A small dozer blade hangs from the front of our demolition robot on two arms. Each arm turns on a 40 mm pin held between a pair of lugs, and you are designing the lug. With four on a machine, that makes 160 a year.

Take the pin's axis as datum. The frame's front plate is vertical, 69 mm behind it, and ends 32 mm below it. The arm's eye is 50 wide, and the lugs' inner faces stand 52 apart. A flat keeper bar stops the pin from turning. It lies on a lug's outer face, on the frame side of the pin, and takes two M8 screws, 28 behind the axis and 29 above and below it.

The worst load comes when a corner of the blade meets 25 kN: 43 kN on one lug, pressing back toward the frame and about 15° upward. Expect mud, grit and knocks.

Most of the load is a push into the frame, so a plain plate standing edge-on to it is enough. I cut it from 20 mm S355 and weld it on. On the pin, 43 kN over 40 × 20 mm gives 54 MPa.

The nose has a 45 mm radius, which leaves about 25 mm of steel round the hole. From there the flanks widen to a root 117 mm tall. It runs from 25 below the axis, inside the plate's lower edge, to 92 above, because the load climbs as it goes back.

The hole is bored to 40.2. The lugs are bored singly, and a dummy pin through the pair lines them up for welding. The two M8 threads for the keeper go into every lug, so all four are the same piece and the pin can go in from either side.

The model, in build123d:

```python
"""Pivot lug."""

from math import acos, atan2, cos, degrees, hypot, radians, sin
from build123d import *

def polar(r, angle, centre=(0, 0)):
    return centre[0] + r * cos(radians(angle)), centre[1] + r * sin(radians(angle))


def turned(point, angle, centre=(0, 0)):
    """A point of a link, with the link's origin at centre and its x axis at that angle."""
    return polar(hypot(*point), angle + degrees(atan2(point[1], point[0])), centre)


def both(value, centre=0):
    return centre - value, centre + value


LUG_PLAY = 0.2  # a fixed pin's seat in a lug; lugs are bored singly, and welded on a dummy pin that fills their bores
LEAD_IN = 0.6  # the chamfer at the mouth of a bore in a plate
PIN = 40
KEEPER_BITE = 6
KEEPER = dict(t=6, width=28, length=80, pitch=58, screw=8)
BIG_KEEPER = dict(t=8, width=36, length=110, pitch=84, screw=10)
LUG_T = 20
OUTRIGGER_X = (899, -1390)
LEG_HALF = 69
BRACKET_GAP, BRACKET_T = LEG_HALF + 1, 20
BRACKET_FACE = BRACKET_GAP + BRACKET_T
BLADE_PIVOT = (1058, 195)


def outline(corners, plane=Plane.XY):
    """A sketch through corners (x, y), or (x, y, radius) where they are rounded."""
    with BuildSketch(plane) as sketch:
        Polygon(*[c[:2] for c in corners], align=None)
        for radius in sorted({c[2] for c in corners if len(c) > 2}):
            fillet([sketch.vertices().sort_by_distance((*c[:2], 0))[0] for c in corners if c[2:] == (radius,)], radius)
    return sketch.sketch


def lug(radius, *corners):
    """A sketch round the origin whose flanks run out to the corners, which go anticlockwise."""
    first, last = (degrees(atan2(y, x) + way * acos(radius / hypot(x, y))) for (x, y), way in ((corners[0], -1), (corners[-1], 1)))
    with BuildSketch() as sketch:
        with BuildLine():
            Polyline(polar(radius, first), *corners, polar(radius, last))
            ThreePointArc(polar(radius, last), polar(radius, last + (first - last) % 360 / 2), polar(radius, first))
        make_face()
    return sketch.sketch


def circles(d, spots, plane=Plane.XY):
    with BuildSketch(plane) as sketch:
        with Locations(*spots):
            Circle(d / 2)
    return sketch.sketch


def cut(sketch, depth=None):
    """Takes a sketch away: through all, or so deep along its normal."""
    extrude(sketch, depth or 3000, both=not depth, mode=Mode.SUBTRACT)


def holes(d, spots=((0, 0),), plane=Plane.XY, depth=None):
    cut(circles(d, spots, plane), depth)


def spin(profile, plane=Plane.XY, mode=Mode.ADD):
    """Revolves a profile (r, z) about the plane's normal."""
    revolve(outline(profile, Plane(plane.origin, plane.x_dir, -plane.y_dir)), Axis(plane.origin, plane.z_dir), mode=mode)


def bores(d, t, spots=((0, 0),)):
    """Fits through a plate, with a lead-in at both faces."""
    r = d / 2
    for spot in spots:
        spin([(0, 0), (r + LEAD_IN, 0), (r, LEAD_IN), (r, t - LEAD_IN), (r + LEAD_IN, t), (0, t)], Plane((*spot, 0)), Mode.SUBTRACT)


def keeper_screws(centre, angle, d=PIN):
    """Where the screws of a pin's keeper stand, on the side that the angle points to."""
    keeper = KEEPER if d == PIN else BIG_KEEPER
    return [turned((d / 2 - KEEPER_BITE + keeper["width"] / 2, y), angle, centre) for y in both(keeper["pitch"] / 2)]


root = BLADE_PIVOT[0] - OUTRIGGER_X[0] - BRACKET_FACE
with BuildPart() as p:
    extrude(lug(45, (root, -25), (root, 92)), LUG_T)
    bores(PIN + LUG_PLAY, LUG_T)
    holes(KEEPER["screw"], keeper_screws((0, 0), 0))

result = p.part
```
